- Covers the screw heads where two links of a robot wrist plug together, and keeps dirt and drips out of them.
- Its seat is a cylinder 74 mm across and 10 mm wide, with a shoulder 77 or 78 mm across at one side.
- At the seat's other side the next housing, 78 mm across, turns 1 mm away. At one of the wrist's four bands a fixed flange, also 78 mm across, closes that side instead.
- In the seat lie six M3 countersunk heads and one 4 mm pin, all 0.3 mm below the surface.
- The band carries no load, but it must stay put while the joint turns at up to 225° a second.
- Service staff take it off by hand to reach the screws, then put it back.
- Humid air, plant sap, cleaning water.
- 80 a year.

A cover that comes off by hand and needs no fastener has to hold by its own stretch. The band's bore is 72.4 mm on a 74 mm seat, so it is stretched by 2.2%. That is enough to grip, and it still rolls off with a thumb.

Silicone keeps its stretch for years in warm, wet air. The wall is 2.8 mm, so the band stays flat over the small hollows above the screw heads. It stands about 1 mm proud of the shoulder, which gives a finger something to push against.

The width is 10 mm, the same as the seat, so the shoulder stops it from creeping that way. The other way, toward the turning housing, only its grip holds it. With silicone of about 2 MPa the stretch presses it on the seat with some 8 N all round; at a friction of 0.5 it takes about 4 N to shift a band that weighs 8 g. A plain ring like this is simply cut off a tube, with no mould.

The part in OpenSCAD (millimetres):

```openscad
// Small band.

$fn = 180;

band_seat = 74;
socket_h = 10;

BAND_T = 2;
BAND_STRETCH = 1.6;  // a band is made this much under its seat

outer = band_seat + 2 * BAND_T;
inner = band_seat - BAND_STRETCH;
z0 = -socket_h;
z1 = 0;

module ring(outer, inner, z0, z1) {
    translate([0, 0, z0])
        linear_extrude(height = z1 - z0)
            difference() {
                circle(d = outer);
                circle(d = inner);
            }
}

ring(outer, inner, z0, z1);
```
